- Holds the M4 screw that pushes a belt's idler carrier outward to tension the belt.
- Datum: x = 0 on the block's centreline, y = 0 at its face toward the idler, z = 0 on the axis floor.
- The carrier's flat pad faces it at y -4, give or take 2, and is 16 high and 8 wide.
- The floor has M4 threads at x 0, y 14 and 24.
- Push: 340 N while the belt is being set. The carrier is then locked by its own screws.
- Belt teeth pass at x -5.6 and screw heads on a moving clamp at x 5.1; a carriage passes at z 28.
- The key comes from the +y side.
- 800 a year.

With 10.7 mm between belt and clamp, the block can only be narrow, so I mill an L from 6061, 8 mm wide. The upright is 8 thick and 16 high, and the foot is 30 long and 4 thick.

The jack thread sits at z 11.5. There the head of an M4 cap screw, 7 mm across, passes 1.8 mm above the button heads on the foot, whose tops are at 6.2. It also meets the pad well below its top.

The push bends the foot where it leaves the upright: 340 N x 9.5 mm = 3.2 N m on 8 x 4² / 6 = 21 mm³, about 150 MPa, plus 11 of direct compression. 6061-T6 yields near 250, so the foot can also stand the load for good: locking the carrier doesn't take it off, only backing off the jack screw does. The first foot screw must be fully tight, since its clamp keeps this bending out of the section weakened by its hole.

The model, in build123d:

```python
"""Jack block. Holds the screw that tensions the belt"""

from build123d import *

UP = Vector(0, 0, 1)
BACK = Vector(0, 1, 0)


def grid(xs, ys, zs):
    """Every point with one of these x, y and z; a single number stands for itself."""
    xs, ys, zs = (v if isinstance(v, (list, tuple)) else [v] for v in (xs, ys, zs))
    return [Vector(x, y, z) for x in xs for y in ys for z in zs]


def pair(half, middle=0):
    return [middle - half, middle + half]


CLEAR = {3: 3.4, 4: 4.5, 5: 5.5, 6: 6.6, 8: 9}  # ISO 273 medium
JACK_W, JACK_H, JACK_T, JACK_FOOT, JACK_Z = 8, 16, 8, (30, 4), 11.5
JACK_SCREWS = grid(0, [14, 24], 0)


def facing(spot, way):
    return Plane(spot, z_dir=way).location


def block(x, y, z, mode=Mode.ADD):
    """A box between these limits."""
    with Locations((sum(x) / 2, sum(y) / 2, sum(z) / 2)):
        Box(abs(x[1] - x[0]), abs(y[1] - y[0]), abs(z[1] - z[0]), mode=mode)


def boss(spots, way, d, length, mode=Mode.ADD):
    with Locations(*[facing(spot, way) for spot in spots]):
        Cylinder(d / 2, length, align=(Align.CENTER, Align.CENTER, Align.MIN), mode=mode)


def drill(spots, way, d, depth):
    boss(spots, way, d, depth, Mode.SUBTRACT)


with BuildPart() as jack:
    block(pair(JACK_W / 2), (0, JACK_FOOT[0]), (0, JACK_FOOT[1]))
    block(pair(JACK_W / 2), (0, JACK_T), (0, JACK_H))
    drill(JACK_SCREWS, UP, CLEAR[4], JACK_FOOT[1])
    drill(grid(0, 0, JACK_Z), BACK, 4, JACK_T)

result = jack.part
```
